Two of these run fore and aft under a 24 kg spraying drone and keep it upright on soft, uneven ground; its centre of mass is about 0.25 m up. Measured from the skid's middle, two foot clamps with 16 mm bores, each 22 mm wide, hold it at 72 mm to either side, each with a level M4 bolt straight through the axis. A bought rubber plug closes each end. A nose-first touchdown can put 240 N upward on one end, the ground is mud and stubble, and the year's build takes 120.

Length comes from tipping. The clamps alone reach 83 mm from the middle, so the drone would go over at about 18 degrees. A 500 mm skid reaches 250 mm each way and takes that to about 45.

It is 6061-T6 tube, 15.9 x 1.5 mm, sawn, drilled in a jig and anodised. The worst bending is at the clamp's edge, 167 mm from the end: 240 N x 167 mm / 223 mm³ = 180 MPa, below the alloy's yield of about 240.

The two 4.5 mm bolt holes, 178 mm from each end, run level across the tube. They cut it at mid-height, where upward bending stresses it least, and they lie inside the clamps. The skid is the same from both ends, so it can't be fitted the wrong way round.

CAD program (build123d, mm):

```python
"""Skid, along x from one end, so its middle is at x = 250; z is up."""

from build123d import *

INCH = 25.4
DOWN = (Align.CENTER, Align.CENTER, Align.MAX)
CLEAR = {3: 3.4, 4: 4.5}  # clearance drills
LEG_D, LEG_WALL = 5 / 8 * INCH, 1.5
KEY_HOLE = 3.1
LEG_X = 72
SKID_L = 500
SKID_HOLES = [SKID_L / 2 + s * LEG_X for s in (-1, 1)]
d = LEG_D
wall = LEG_WALL
length = SKID_L
holes = SKID_HOLES
hole_d = CLEAR[4]
keys = ()

with BuildPart() as piece:
    with BuildSketch(Plane.YZ):
        Circle(d / 2)
        Circle(d / 2 - wall, mode=Mode.SUBTRACT)
    extrude(amount=length)
    for x in holes:
        with Locations(Plane.XZ * Pos(x, 0)):
            Cylinder(hole_d / 2, 2 * d, mode=Mode.SUBTRACT)
    for x in keys:
        with Locations(Plane.XZ * Pos(x, 0)):
            Cylinder(KEY_HOLE / 2, d, align=DOWN, mode=Mode.SUBTRACT)

result = piece.part
```
